In a hand-cranked rotary table, this gear turns the table's spindle.

- One turn of the crank moves the table 10 degrees.
- Worm: steel C45, single start, right-handed, module 1, 20 degree pressure angle, pitch diameter 16 mm, outside 18. Its axis is 26 mm from the spindle's.
- Spindle: ground seat 18.05 across and 11 long, below a shoulder 24 across. The worm's axis lies 5 mm below that shoulder.
- A fixed floor lies 12 mm below the shoulder.
- Torque 8 N m either way, without slipping on the spindle.
- Oiled daily, cranked by hand. 2,000 a year, at low cost.

Ten degrees a turn from a single start means 36 teeth. At module 1 the pitch diameter is 36, which with the 16 mm worm gives the 26 mm centres.

Brass runs well on steel and cuts quickly. The blank is turned and reamed, then hobbed with plain helical teeth at 3.6 degrees, the worm's lead angle. A throat would spread the contact but needs a separate cut for each wheel, so I accept more wear.

The face is 10 wide, which centres it on the worm. The worm's outside reaches over the tooth tips for only 11.3 mm, so a wider wheel would gain little. At 8 N m the teeth carry 444 N.

The bore is 18 H7 on a seat of 18.05, a press fit that needs no key. A 0.5 mm chamfer at the shoulder end completes the bore.

The part in build123d (millimetres):

```python
"""Worm wheel. z = 0 is its lower face; the spindle's shoulder meets the upper face, at z = WHEEL_W."""

from math import acos, atan, cos, degrees, radians, sin, tan
from build123d import *

LEAD_IN = 0.5
SEAT_D = 18
MODULE = 1
TEETH = 36
PRESSURE = 20
WORM_PD = 16
WHEEL_W = 10
LEAD_ANGLE = degrees(atan(MODULE / WORM_PD))


def polar(radius, angle):
    return radius * cos(radians(angle)), radius * sin(radians(angle))


pitch = MODULE * TEETH / 2
base, root, tip = pitch * cos(radians(PRESSURE)), pitch - 1.25 * MODULE, pitch + MODULE
involute = lambda r: degrees(tan(acos(base / r)) - acos(base / r)) if r > base else 0
half_gap = lambda r: 90 / TEETH - involute(pitch) + involute(r)
radii = [root + (tip - root) * i / 5 for i in range(6)]
twist = degrees(WHEEL_W * tan(radians(LEAD_ANGLE)) / pitch)
with BuildPart() as wheel:
    with BuildSketch(mode=Mode.PRIVATE) as teeth:
        with BuildLine():
            for i in range(TEETH):
                gap, next_gap = 360 / TEETH * i - twist / 2, 360 / TEETH * (i + 1) - twist / 2
                rising = Spline([polar(r, gap + half_gap(r)) for r in radii])
                falling = Spline([polar(r, next_gap - half_gap(r)) for r in radii])
                RadiusArc(rising @ 1, falling @ 1, -tip)
                Line(polar(root, gap - half_gap(root)), rising @ 0)
        make_face()
    add(Solid.extrude_linear_with_rotation(teeth.face(), (0, 0, 0), (0, 0, WHEEL_W), twist))
    with Locations((0, 0, WHEEL_W)):
        CounterSinkHole(SEAT_D / 2, SEAT_D / 2 + LEAD_IN, counter_sink_angle=90)

result = wheel.part
```
